Design the wheel that takes the drive from a servo's motor. The motor's hardened and tempered steel pinion has seven teeth, module 0.3, 25 degrees, profile shift +0.35, and sits at 3.16 mm centres. We want 2 to 1.

The wheel turns together with an eight-tooth pinion of the same module (shift +0.4, root circle 1.89 mm). For 0.7 mm of that pinion's length the teeth are turned down to 2.39 mm, and the wheel sits there. The recess round it is 4.8 mm across.

Speed is 11,400 rpm, torque up to 7.4 mN m both ways, in grease. Play between the teeth is not critical this far from the output: 0.04 mm of backlash is fine. Quantity: 3,000 a year.

At 11,400 rpm sliding matters more than strength. The tooth force is only 7.4 / (2.107 x 0.903) = 3.9 N, so I choose phosphor bronze, which runs well against steel.

The ratio asks for 14 teeth. At 3.16 mm centres the tips come to 4.61 mm, about 0.1 mm clear of the recess all round.

The centre hole copies the pinion's shortened teeth. It is 2.37 mm across their tips against 2.39, so the wheel is pressed on and centred there, while the flanks carry the torque. No key or glue is needed, and 0.44 mm of bronze remains between hole and tooth roots.

The blank is turned and the hole broached, then the teeth are hobbed. The wheel is 0.7 mm thick, the full length of its seat.

The part in CadQuery (millimetres):

```python
"""First wheel."""

from math import acos, atan2, cos, hypot, pi, radians, sin, tan
import cadquery as cq

FIRST_CENTRES = 3.16


class Teeth:
    def __init__(self, count, shift, addendum, thinning):  # shift and addendum in modules
        self.count = count
        self.shift = shift
        self.addendum = addendum
        self.thinning = thinning


MODULE, PRESSURE_ANGLE = 0.3, radians(25)  # the finest hob, at the angle that suits few teeth
DEDENDUM, TIP_CLEARANCE, HOB_CORNER = 1.25, 0.25, 0.3  # in modules
THINNING = 0.005
FAST_BACKLASH = 0.04


def involute(angle):
    return tan(angle) - angle


def wheel_for(pinion, count, centres, backlash):
    """The wheel that meshes with a pinion at that centre distance; its tips clear the pinion's roots."""
    both = pinion.count + count
    working = acos(MODULE * both / 2 * cos(PRESSURE_ANGLE) / centres)
    shifts = both * (involute(working) - involute(PRESSURE_ANGLE)) / (2 * tan(PRESSURE_ANGLE))
    addendum = centres / MODULE - both / 2 - shifts + DEDENDUM - TIP_CLEARANCE
    return Teeth(count, shifts - pinion.shift, addendum, backlash - pinion.thinning)


MOTOR_PINION, PINION_1 = Teeth(7, 0.35, 0.88, THINNING), Teeth(8, 0.4, 0.88, THINNING)
WHEEL_1 = wheel_for(MOTOR_PINION, 14, FIRST_CENTRES, FAST_BACKLASH)
TIGHT_PRESS = 0.02
WHEEL_T = 0.7
STUB_TOOTH_H = 0.25


def polar(r, angle):
    return r * cos(angle), r * sin(angle)


def fillet_point(teeth, slope):
    """Radius and half tooth angle of the point that the hob's corner cuts where its normal has that slope."""
    pitch_r, corner = MODULE * teeth.count / 2, MODULE * HOB_CORNER
    depth = MODULE * (DEDENDUM - teeth.shift) - corner
    flat = MODULE * (pi / 4 - DEDENDUM * tan(PRESSURE_ANGLE)) + teeth.thinning / 2 - corner * (1 - sin(PRESSURE_ANGLE)) / cos(PRESSURE_ANGLE)
    along, out = depth / tan(slope) + corner * cos(slope), pitch_r - depth - corner * sin(slope)
    return hypot(along, out), pi / teeth.count - atan2(along, out) + (depth / tan(slope) - flat) / pitch_r


def tooth_radii(teeth):
    """Radii of the root, the base, the start and the tip; the involute begins at start."""
    pitch = MODULE * teeth.count / 2
    base = pitch * cos(PRESSURE_ANGLE)
    start = max(base, fillet_point(teeth, PRESSURE_ANGLE)[0])
    return pitch + MODULE * (teeth.shift - DEDENDUM), base, start, pitch + MODULE * (teeth.shift + teeth.addendum)


def half_tooth(teeth, r):
    """Half the angle that a tooth takes at radius r."""
    _, base, _, _ = tooth_radii(teeth)
    at_pitch = (pi / 2 + 2 * teeth.shift * tan(PRESSURE_ANGLE) - teeth.thinning / MODULE) / teeth.count
    return at_pitch + involute(PRESSURE_ANGLE) - involute(acos(min(1, base / r)))


def flank_points(teeth):
    """Radius and half tooth angle along a flank: the root's fillet, which runs into the involute."""
    _, _, start, tip = tooth_radii(teeth)
    root_fillet = [fillet_point(teeth, radians(slope)) for slope in (90, 65, 45, 33)]
    return root_fillet + [(r, half_tooth(teeth, r)) for r in (start + (tip - start) * (k / 6) ** 1.5 for k in range(7))]


def gear_outline(teeth):
    """Hobbed teeth, the first one on +x."""
    flank, pitch = flank_points(teeth), 2 * pi / teeth.count
    (root, foot), (tip, land) = flank[0], flank[-1]
    outline = cq.Workplane("XY").moveTo(*polar(root, -foot))
    for middle in (k * pitch for k in range(teeth.count)):
        rising = [polar(r, middle - half) for r, half in flank]
        falling = [polar(r, middle + half) for r, half in flank[::-1]]
        outline = (
            outline.spline(rising[1:], includeCurrent=True)
            .threePointArc(polar(tip, middle), polar(tip, middle + land))
            .spline(falling[1:], includeCurrent=True)
            .lineTo(*polar(root, middle + pitch - foot))
        )
    return outline.close()


def stub_radius(pinion):
    root, _, _, _ = tooth_radii(pinion)
    return root + STUB_TOOTH_H


def stub_socket(pinion):
    """The toothed hole that drives a pinion's stub by its flanks, and is centred on its turned tips: points round each tooth."""
    grip = stub_radius(pinion) - TIGHT_PRESS / 2
    _, _, start, _ = tooth_radii(pinion)
    flank = [fillet_point(pinion, radians(45)), *((r, half_tooth(pinion, r)) for r in (start, grip))]
    tooth = [(r, -half) for r, half in flank] + [(grip, 0)] + flank[::-1]
    return [[polar(r, 2 * pi * k / pinion.count + angle) for r, angle in tooth] for k in range(pinion.count)]


gaps = stub_socket(PINION_1)
socket = cq.Workplane("XY").moveTo(*gaps[0][0])
for gap, following in zip(gaps, gaps[1:] + gaps[:1]):
    socket = (
        socket.lineTo(*gap[1])
        .lineTo(*gap[2])
        .threePointArc(gap[3], gap[4])
        .lineTo(*gap[5])
        .lineTo(*gap[6])
        .lineTo(*following[0])
    )

wheel = gear_outline(WHEEL_1).extrude(WHEEL_T)
result = wheel.cut(socket.close().extrude(WHEEL_T))
```
